At the end of each hexacopter arm, one piece must carry the motor and house its speed controller; that makes 900 a year. Take the middle of the motor's face as datum, with x outboard and z up. The motor stands on four M4 screws on a 30 mm circle, at 45° to x, and sends down three 3.2 mm leads. The arm tube, 23 mm outside and 20 mm inside, has its axis at z -12 and ends at x -45, with M3 holes above and below 11.5 mm from that end and a vee notch 6.4 mm wide in its +y side. Two 3.2 mm supply leads and three thin cores for signal, ground and telemetry come through it. The controller is 34 x 17 mm and has two capacitors, 10 x 16.5 mm; it needs air, and a flat metal cover to take its heat. The rotor pulls up with 49 N and twists with 1.1 N m, outdoors at up to 40 °C.

With 900 a year, one moulding in PA6-GF30 can replace a bracket, a plug for the tube and a separate housing. It parts on the tube's axis, and three slides form the spigot and the side openings.

The spigot is 20.08 mm, a light press in the tube, and 22 mm long. A vee key clocks it, and ribs inside hold inserts for the two M3 screws. At those holes 49 N x 56.5 mm / 366 mm3 gives 7.6 MPa, which is low for this nylon.

Below the 3.5 mm motor face is an open cup, 37.8 mm wide, with room for slack lead. The motor's screw holes are sized for steel sleeves, since nylon would creep under the preload.

The controller's box, 64 x 24 x 13 mm, stands on the -y side. Its mouth faces sideways and takes the cover on four corner posts. Ribs locate the board and two saddles hold the capacitors, where the wall thins to 1 mm for room. Six slots above and six below let air through.

The model, in build123d:

```python
"""Motor mount. Cup, neck, spigot, air duct and controller box in one moulding, parted on the tube's axis."""

import math
from build123d import *

WHEELBASE = 706
DIHEDRAL = 4  # the arms rise, and the rotors lean inward
M3_CLEAR = 3.2
INSERT_D = 4
DRAFT, CORE_DRAFT = 1, 0.6  # on the moulded pieces, and on their long cores
LEAN, CORE_LEAN = (math.tan(math.radians(a)) for a in (DRAFT, CORE_DRAFT))
PIN_R = 92.5
TUBE_D, TUBE_BORE, TUBE_L = 23, 20, 229
TUBE_START = -12
KEY_W, KEY_L, KEY_R, KEY_PLAY = 6.4, 5, 1.1, 0.15
TUBE_SCREW_BACK = 11.5
MOUNT_H = 24
AXIS_Z = -MOUNT_H / 2
MOUNT_BACK, MOUNT_CORNER, MOUNT_NOSE = -20, 18, 25.5
MOUNT_HALF, MOUNT_HALF_CORNER = 21, 19.2
CUP_D, CUP_OVAL = 37.8, 2  # wide enough for the motor's screws, and drawn out to thin the nose
CUP_ROOF, CUP_R = 3.5, 2.5
NECK_CORE = (-21, 9.9, 2.4)  # two blind holes from below thin the neck's root
MOTOR_CIRCLE, SPARE_CIRCLE = 30, 18  # four M4 on the standard 30 mm circle
M4_SEAT = 8.3
LIMITER_D = 6
LIMITER_PRESS = 0.06
MOUNT_EYE, FOOT_SQUARE, FOOT_HOLE = 9, 32, 2.5
MOUNT_VENT = [(11.2, 2.6), (11.2, -2.6), (16.4, -9), (17.8, 0), (16.4, 9)]
LAMP_HOLES = (2, 12.4, 1.3)
NECK_W, NECK_ROUND, NECK_BORE = 26, -32, 16.2
SPIGOT_D, SPIGOT_L, SPIGOT_RIB = TUBE_BORE + 0.08, 22, 7.5  # a light press in the tube
SPIGOT_WAY = 6.4
DUCT_X, DUCT_D, DUCT_BORE, DUCT_FLARE = -35, 12.5, 10, 2.5  # it lets air through the port to the capacitors
PORT_FLOOR, PORT_RIM, PORT_RIM_D, PORT_D = 9.3, 11.3, 11.8, 14
PORT_PILOT = (7.7, 1.3)  # a small hole in the point of the port's recess: from its middle, diameter
BOX_X, BOX_L, BOX_H, BOX_R, BOX_WALL = -22, 64, 24, 4, 1.4
BOX_BACK = -20.5
BOX_FRONT = -33.5
BOX_FLOOR = BOX_BACK - BOX_WALL
BOX_SLOTS, BOX_SLOT_PITCH, BOX_SLOT_W, BOX_SLOT_DEEP = 6, 8, 4.5, 10.3
LID_SCREWS = (58, 17)
LID_POST = 4.4
LID_PILOT = 1.3
LID_PILOT_L = 6
LEAD_WINDOW_X, LEAD_WINDOW, LEAD_RAMP, BOX_WEB = -6, (14.6, 17.4), (2.4, 4.5, 13), (-18, 9)  # all leads pass from the cup into the box
SEAT_RIB, SEAT_X, SEAT_LEDGE, SEAT_PLAY = 1.2, -22, 1, 0.25  # ribs in the box carry and locate the speed controller
BAY_WALL, CRADLE_X, CRADLE_D, CRADLE_H = 1, (-46, -38), 10.7, 3.5  # thinner walls and two saddles take capacitors up to 10.5 x 17
ARM_L = (WHEELBASE / 2 - PIN_R - AXIS_Z * math.sin(math.radians(DIHEDRAL))) / math.cos(math.radians(DIHEDRAL))
NECK_END = TUBE_START + TUBE_L - ARM_L
ESC = (34, 17, 3.1)
ESC_X = -12.6
ESC_PITCH = 6.3
GAP_PAD, GAP_PAD_SQUEEZE = (20, 15, 1.5), 0.3  # it takes the controller's heat to the lid, and holds the controller on its ribs
ESC_Y = BOX_FRONT + GAP_PAD[2] - GAP_PAD_SQUEEZE
BOARD_Y = ESC_Y + ESC[2]
CAPACITOR = (10, 16.5)
CAPACITOR_SIDE = 5.45
CAPACITOR_Y = BOX_FLOOR - 0.6 - CAPACITOR[0] / 2
UP = (Align.CENTER, Align.CENTER, Align.MIN)
DOWN = (Align.CENTER, Align.CENTER, Align.MAX)


def square(side, y=0):
    return [(sx * side / 2, y + sy * side / 2) for sx in (1, -1) for sy in (1, -1)]


def rounded(corners, radius=0):
    """A polygon with round corners; a corner may bring its own radius as a third number."""
    points = [c[:2] for c in corners]
    area = sum(a[0] * b[1] - a[1] * b[0] for a, b in zip(points, points[1:] + points[:1]))
    with BuildSketch(mode=Mode.PRIVATE) as shape:
        Polygon(*(points if area > 0 else points[::-1]), align=None)
        for c in corners:
            if r := c[2] if len(c) > 2 else radius:
                fillet(shape.vertices().sort_by_distance((*c[:2], 0))[0], r)
    return shape.sketch


def lathe_form(profile):
    """A solid of revolution about z from (radius, height) corners."""
    with BuildPart(mode=Mode.PRIVATE) as form:
        with BuildSketch(Plane.XZ):
            Polygon(*profile, align=None)
        revolve(axis=Axis.Z)
    return form.part


def drafted_section(w, h):
    """A rectangle whose sides lean in from a parting line across its middle."""
    top = w / 2 - LEAN * h / 2
    return rounded([(w / 2, 0), (top, h / 2), (-top, h / 2), (-w / 2, 0), (-top, -h / 2), (top, -h / 2)])


def round_section(d):
    """A circle in six arcs, one for each side of a drafted section."""
    with BuildSketch(mode=Mode.PRIVATE) as section:
        with BuildLine():
            for start, size in ((0, 45), (45, 90), (135, 45), (180, 45), (225, 90), (315, 45)):
                CenterArc((0, 0), d / 2, start, size)
        make_face()
    return section.sketch


def cored_hole(d, below, above):
    """What two tapered pins leave, which meet at z = 0."""
    return lathe_form([(0, -below), (d / 2 + CORE_LEAN * below, -below), (d / 2, 0), (d / 2 + CORE_LEAN * above, above), (0, above)])


def key_shape(play=0):
    """The vee that clocks mount and tube, from the tube's end at x = 0."""
    half = KEY_W / 2 - play
    return rounded([(2, -half, 0), (2, half, 0), (0, half, 0), (-KEY_L + 2 * play, 0, KEY_R - play), (0, -half, 0)])


def along(x):
    """A plane of the mount square to the tube; its normal points outboard."""
    return Plane((x, 0, AXIS_Z), (0, 1, 0), (1, 0, 0))


def across(x, y):
    """A plane of the mount beside the tube; its normal points away from the box."""
    return Plane((x, y, AXIS_Z), (1, 0, 0), (0, 1, 0))


def cup_room():
    with BuildPart(mode=Mode.PRIVATE) as room:
        with BuildSketch(Plane.XY.offset(-MOUNT_H)):
            with Locations((CUP_OVAL / 2, 0)):
                SlotCenterToCenter(CUP_OVAL, CUP_D)
        extrude(amount=MOUNT_H - CUP_ROOF, taper=DRAFT)
        fillet(room.edges().group_by(Axis.Z)[-1], CUP_R)
    return room.part


def neck_room():
    """The wire way, between two ribs that hold the inserts of the tube's screws."""
    mouth, rib_end = NECK_END - SPIGOT_L, NECK_END - TUBE_SCREW_BACK - SPIGOT_RIB / 2
    length = -mouth - CUP_D / 2 + 3
    with BuildPart(mode=Mode.PRIVATE) as room:
        with Locations(along(mouth)):
            Cone(NECK_BORE / 2, NECK_BORE / 2 - CORE_LEAN * length, length, align=UP)
        with BuildSketch(along(rib_end)):
            with GridLocations(0, 2 * SPIGOT_WAY + SPIGOT_RIB, 1, 2):
                RectangleRounded(SPIGOT_RIB, SPIGOT_RIB, 0.8)
        extrude(amount=length, taper=-CORE_DRAFT, mode=Mode.SUBTRACT)
    return room.part


def side_rooms():
    """What opens toward the box's lid (lead window, duct), and what opens to the other side (port, duct, lamp holes)."""
    edge, (ramp_out, ramp_deep, ramp_w) = LEAD_WINDOW_X - LEAD_WINDOW[0] / 2, LEAD_RAMP
    with BuildPart(mode=Mode.PRIVATE) as near:
        with BuildSketch(across(LEAD_WINDOW_X, BOX_FLOOR - 1)):
            RectangleRounded(*LEAD_WINDOW, 2.5)
        extrude(amount=11, taper=DRAFT)
        for x, y, w in ((edge - ramp_out, BOX_FLOOR - 0.5, ramp_w), (edge + 0.6, BOX_FLOOR + ramp_deep, ramp_w - 1)):  # the supply pair bends over a ramp
            with BuildSketch(across(x, y)):
                RectangleRounded(5, w, 1.5, align=(Align.MIN, Align.CENTER))
        loft(ruled=True)
        with Locations(across(DUCT_X, BOX_FLOOR - CRADLE_H - 1)):
            Cone(DUCT_BORE / 2 + 0.25, DUCT_BORE / 2 - 0.1, CRADLE_H + 1 - BOX_FLOOR, align=UP)
    with BuildPart(mode=Mode.PRIVATE) as far:
        with BuildSketch(across(DUCT_X, PORT_FLOOR)) as drop:
            Circle(PORT_D / 2)
            Polygon((3.4, -5.8), (10, -1), (10, 1), (3.4, 5.8), align=None)
            fillet(drop.vertices().group_by(Axis.X)[-1], 0.8)
        extrude(amount=MOUNT_HALF - PORT_FLOOR + 3, taper=-DRAFT)
        with Locations(across(DUCT_X, PORT_RIM)):
            Cylinder(PORT_RIM_D / 2, 4, align=DOWN, mode=Mode.SUBTRACT)
            Cone(DUCT_BORE / 2 - 0.15, DUCT_BORE / 2, PORT_RIM, align=DOWN)
        with Locations(across(DUCT_X + PORT_PILOT[0], PORT_FLOOR)):
            Cylinder(PORT_PILOT[1] / 2, 6)
        with Locations(across(LAMP_HOLES[0], MOUNT_HALF - 1)):
            with GridLocations(0, LAMP_HOLES[1], 1, 2):
                Cylinder(LAMP_HOLES[2] / 2, 8)
    return near.part, far.part


def box_seats():
    """Ribs on the box's floor: the controller's board lies on four of them and between the others, and the capacitors in two saddles."""
    (l, w, _), floor = ESC, across(0, BOX_FLOOR + 0.2)
    inboard, outboard, side = ESC_X - l / 2, ESC_X + l / 2, w / 2 - SEAT_LEDGE
    with BuildPart(mode=Mode.PRIVATE) as seats:
        with BuildSketch(floor):
            for x, start in ((inboard - SEAT_PLAY - SEAT_RIB / 2, side), (SEAT_X, side), (outboard - 1.5, w / 2 + SEAT_PLAY)):
                with Locations((x, start + 2), (x, -start - 2)):
                    Rectangle(SEAT_RIB, 4)
            with Locations((outboard - 1.5 * SEAT_LEDGE, 0)):  # these two stand between the phase pads
                with GridLocations(0, ESC_PITCH, 1, 2):
                    Rectangle(6.5, SEAT_RIB, align=(Align.MIN, Align.CENTER))
        extrude(amount=ESC_Y - BOX_FLOOR, taper=CORE_DRAFT)
        with BuildSketch(across(ESC_X, BOARD_Y)):
            Rectangle(l + 2 * SEAT_PLAY, w + 2 * SEAT_PLAY)
        extrude(amount=BOX_FRONT - BOARD_Y, taper=-DRAFT, mode=Mode.SUBTRACT)
        with BuildSketch(floor):
            with Locations(*[(x, 0) for x in CRADLE_X]):
                Rectangle(SEAT_RIB, BOX_H - BAY_WALL)
        extrude(amount=-CRADLE_H, taper=DRAFT)
        with Locations(along(sum(CRADLE_X) / 2) * Pos(CAPACITOR_Y - (CRADLE_D - CAPACITOR[0]) / 2, 0)):
            with GridLocations(0, 2 * CAPACITOR_SIDE, 1, 2):
                Cylinder(CRADLE_D / 2, CAPACITOR[1] - 4, mode=Mode.SUBTRACT)
    return seats.part


def box_plan():
    """The room at the box's mouth: a post in each corner, and a wider bay for the capacitors."""
    end, bay_end = BOX_L / 2 - BOX_WALL, ESC_X - ESC[0] / 2 - SEAT_PLAY - SEAT_RIB / 2 - BOX_X
    wall, bay = BOX_H / 2 - BOX_WALL, BOX_H / 2 - BAY_WALL
    post_x, post_z = ((pitch - LID_POST) / 2 for pitch in LID_SCREWS)
    half = [(end, post_z), (post_x, post_z, LID_POST / 2), (post_x, wall), (bay_end, wall, 0), (bay_end, bay, 0), (-post_x, bay), (-post_x, post_z, LID_POST / 2), (-end, post_z)]
    return rounded(half + [(x, -z, *r) for x, z, *r in half[::-1]], 0.4)


box_deep, room_plan, seats = BOX_BACK - BOX_FRONT, box_plan(), box_seats()
vent, key_outline = rounded(MOUNT_VENT, 1.6), key_shape(KEY_PLAY)
neck_root, neck_round = drafted_section(NECK_W, MOUNT_H), round_section(TUBE_D)
rooms, foot_hole = [cup_room(), neck_room(), *side_rooms()], cored_hole(FOOT_HOLE, MOUNT_H / 2, MOUNT_H / 2)

with BuildPart() as key:
    with BuildSketch(across(NECK_END, SPIGOT_D / 2 - 1.5)):
        add(key_outline)
    extrude(amount=4)
    with Locations(along(NECK_END)):
        Cylinder(TUBE_D / 2 - 0.05, 4 * KEY_L, mode=Mode.INTERSECT)
with BuildPart() as box:
    with BuildSketch(across(BOX_X, BOX_FRONT)):
        RectangleRounded(BOX_L, BOX_H, BOX_R)
    extrude(amount=box_deep, taper=-DRAFT)
    with BuildSketch(along(BOX_X)):
        with Locations((BOX_FRONT, 0)):
            add(drafted_section(2 * box_deep, BOX_H + 2))
    extrude(amount=BOX_L, both=True, mode=Mode.INTERSECT)
with BuildPart() as box_room:
    with BuildSketch(across(BOX_X, BOX_FRONT)):
        add(room_plan)
    extrude(amount=BOX_FLOOR - BOX_FRONT, taper=DRAFT)
    add(seats, mode=Mode.SUBTRACT)
    with BuildSketch(across(BOX_X, BOX_FRONT)):
        with GridLocations(BOX_SLOT_PITCH, 0, BOX_SLOTS, 1):
            Rectangle(BOX_SLOT_W, BOX_H + 4)
    extrude(amount=BOX_SLOT_DEEP, taper=DRAFT)
    with Locations(across(BOX_X, BOX_FRONT)):
        with GridLocations(*LID_SCREWS, 2, 2):
            Cylinder(LID_PILOT / 2, LID_PILOT_L, align=UP)
with BuildPart() as duct:
    with BuildSketch(Plane.XY.offset(AXIS_Z)):
        with Locations((DUCT_X, BOX_BACK - 0.5)):
            Rectangle(DUCT_D / 2, 0.5 - BOX_BACK, align=Align.MIN)
            Rectangle(DUCT_D / 2 + DUCT_FLARE, DUCT_FLARE + 0.7, align=Align.MIN)
        with Locations((DUCT_X + DUCT_D / 2 + DUCT_FLARE, BOX_BACK + DUCT_FLARE + 0.2)):
            Circle(DUCT_FLARE, mode=Mode.SUBTRACT)
    revolve(axis=Axis((DUCT_X, 0, AXIS_Z), (0, 1, 0)))

with BuildPart() as mount:
    with BuildSketch(Plane.XY.offset(AXIS_Z)) as plan:
        with BuildLine():
            for s in (1, -1):
                ThreePointArc((MOUNT_BACK, s * MOUNT_HALF_CORNER), (0, s * MOUNT_HALF), (MOUNT_CORNER, s * MOUNT_HALF_CORNER))
            ThreePointArc((MOUNT_CORNER, MOUNT_HALF_CORNER), (MOUNT_NOSE, 0), (MOUNT_CORNER, -MOUNT_HALF_CORNER))
            Line((MOUNT_BACK, MOUNT_HALF_CORNER), (MOUNT_BACK, -MOUNT_HALF_CORNER))
        make_face()
        fillet(plan.vertices(), 3)
    extrude(amount=MOUNT_H / 2, taper=DRAFT)
    mirror(about=Plane.XY.offset(AXIS_Z))
    with BuildSketch(Plane.XY.offset(AXIS_Z)):  # a web shuts the crack between cup and box
        with Locations((BOX_WEB[0], -MOUNT_HALF)):
            Rectangle(BOX_WEB[1] - BOX_WEB[0], 3, align=Align.MIN)
    extrude(amount=BOX_H / 2 - 0.3, both=True, taper=DRAFT)
    with BuildSketch(along(MOUNT_BACK)) as root:
        add(neck_root)
    with BuildSketch(along(NECK_ROUND)):
        add(neck_round)
    loft(ruled=True)
    extrude(root.sketch, amount=1)
    with Locations(along(NECK_END)):
        Cylinder(TUBE_D / 2, NECK_ROUND - NECK_END, align=UP)
        Cylinder(SPIGOT_D / 2, SPIGOT_L - 1, align=DOWN)
    with Locations(along(NECK_END - SPIGOT_L)):
        Cone(SPIGOT_D / 2 - 0.8, SPIGOT_D / 2, 1, align=UP)
    with Locations(across(DUCT_X, PORT_RIM)):
        Cylinder(PORT_RIM_D / 2, 4, align=DOWN)
    add([key.part, box.part, duct.part])
    add([box_room.part, *rooms], mode=Mode.SUBTRACT)
    for flip in (0, 180):
        with Locations(Pos(NECK_END - TUBE_SCREW_BACK, 0, AXIS_Z) * Rot(flip, 0, 0) * Pos(0, 0, TUBE_D / 2)):
            Cylinder(INSERT_D / 2, TUBE_D / 2, align=DOWN, mode=Mode.SUBTRACT)

    # the motor's face
    with BuildSketch():
        with PolarLocations(0, 4):
            add(vent)
    extrude(amount=-CUP_ROOF - CUP_R, taper=-DRAFT, mode=Mode.SUBTRACT)
    with PolarLocations(MOTOR_CIRCLE / 2, 4, 45):
        Hole((LIMITER_D - LIMITER_PRESS) / 2)
        with Locations((0, 0, -CUP_ROOF)):
            Cone(M4_SEAT / 2 + CORE_LEAN * (MOUNT_H - CUP_ROOF), M4_SEAT / 2, MOUNT_H - CUP_ROOF, align=DOWN, mode=Mode.SUBTRACT)
    with PolarLocations(SPARE_CIRCLE / 2, 4, 45):
        Hole(M3_CLEAR / 2)
    with Locations(*[(x, y, AXIS_Z) for x, y in square(FOOT_SQUARE)]):
        add(foot_hole, mode=Mode.SUBTRACT)
    Hole(MOUNT_EYE / 2)
    x, y, d = NECK_CORE
    with Locations((x, y, -CUP_R), (x, -y, -CUP_R)):
        Cone(d / 2 + CORE_LEAN * MOUNT_H, d / 2, MOUNT_H, align=DOWN, mode=Mode.SUBTRACT)

result = mount.part
```
